Each spray head of a crop drone hangs from a flat pad under the arm. This part connects the pad with the head's motor housing and covers the motor's plug. Heights are measured down from the pad.

- Pad: two M4 threads, 18 mm apart on the x axis.
- A 4 mm metal disc, 29 mm across, lies inside the part against its top and spreads the load of these screws.
- Housing: a round rim, 59 mm across, at 66 mm. It has a screw ear on each side, at y ±35.
- The motor's lead enters at this joint on the +x side, through a rubber grommet that needs a 9 mm hole. The grommet is already on the lead, which has a plug on its end.
- The head weighs about 0.4 kg and gets knocked by crops.
- Spray and rinsing water must stay out.
- The housing comes off for service. We need 4,000 a year.

The shape follows from its two ends: a hollow bell that widens from 36 mm at the pad to 59 mm at the housing. It widens all the way down, so the mould's core draws straight out. The flare turns in two curves of 20 mm radius.

I mould it in glass-filled nylon with a 2.5 mm wall. The flat top has two 4.5 mm holes and room inside for the metal disc.

At the lower rim, two ears carry bosses that rise to 11 mm, with cored holes for 3.5 mm thread-forming screws. These need no inserts, and they are driven from below, where the housing comes off.

The lead's port is half of a 9 mm hole in the rim; the housing has the other half. The grommet is laid in before the joint closes, so the plug never has to pass through the hole.

The rim and the flat top are plain faces, which alone would let spray and rinsing water in. So I seal both with neutral-cure silicone, which doesn't corrode the plug's contacts. At assembly, a bead goes round the whole rim and the grommet, and another on the flat top round each screw hole. The rim's bead is cut to take the housing off, and laid anew when it goes back.

The model, in OpenSCAD:

```openscad
// Atomizer neck. Its rim and its flat top are sealed with silicone at assembly.

$fn = 96;

CLEAR_M4 = 4.5;  // ISO 273 clearance hole
MOULD_DRAFT = 1.5;
WALL = 2.5;
BOSS_H = 11;
PAD_BOLT = 9;
NECK_D = 36;
ATOMIZER_D = 59;
SEAM_Z = -66;
ATOMIZER_EAR = 35;
EAR_H = 3;
LEAD_PORT = 9;
eps = 0.01;

function unit(v) = v / norm(v);

// Arc of radius r that rounds corner p between its neighbours a and b.
function arc(a, p, b, r, steps = 16) =
    let (
        u = unit(a - p),
        v = unit(b - p),
        half = acos(u * v) / 2,
        centre = p + unit(u + v) * r / sin(half),
        from = p + u * r / tan(half) - centre,
        start = atan2(from[1], from[0]),
        sweep = sign(cross(v, u)) * (180 - 2 * half)
    )
    [for (i = [0:steps])
        let (t = start + sweep * i / steps)
        centre + r * [cos(t), sin(t)]];

// A round post, d across at its foot; it narrows by the draft.
module post(d, h, draft) {
    cylinder(d1 = d, d2 = d - 2 * h * tan(draft), h = h);
}

// A rounded plate that narrows by the draft from its foot up.
module drafted_plate(width, height, radius, h, draft) {
    hull()
        for (x = [-1, 1], y = [-1, 1])
            translate([x * (width / 2 - radius), y * (height / 2 - radius), 0])
                post(2 * radius, h, draft);
}

module at_ears(y = ATOMIZER_EAR) {
    for (side = [1, -1])
        translate([0, side * y, 0])
            children();
}

module atomizer_ears() {
    at_ears(30.5)
        translate([0, 0, SEAM_Z])
            drafted_plate(14, 18, 4.4, EAR_H, MOULD_DRAFT);
}

module neck_body(inset = 0, below = 0) {
    top = NECK_D / 2 - inset;
    r = ATOMIZER_D / 2 - inset;
    axis_top = [0, -inset];
    rim = [top, -inset];
    waist = [top + 1, -24 - 0.2 * inset];
    shoulder = [r - 0.4, -52 - 0.2 * inset];
    seam = [r, SEAM_Z - below];

    rotate_extrude($fn = 120)
        polygon(concat(
            [axis_top],
            arc(axis_top, rim, waist, 3.2 - inset),
            arc(rim, waist, shoulder, 20),
            arc(waist, shoulder, seam, 20),
            [seam, [0, SEAM_Z - below]]
        ));
}

difference() {
    union() {
        neck_body();
        atomizer_ears();
        at_ears()
            translate([0, 0, SEAM_Z + EAR_H - eps])
                post(7.6, BOSS_H - EAR_H + eps, MOULD_DRAFT);
    }

    neck_body(WALL, eps);

    for (x = [-PAD_BOLT, PAD_BOLT])
        translate([x, 0, -WALL - eps])
            cylinder(d = CLEAR_M4, h = WALL + 2 * eps);

    // Cored holes for 3.5 mm thread-forming screws.
    at_ears()
        translate([0, 0, SEAM_Z - eps])
            post(2.85, BOSS_H + 2 * eps, 0.6);

    translate([20, 0, SEAM_Z])
        rotate([0, 90, 0])
            cylinder(d = LEAD_PORT, h = 15);
}
```
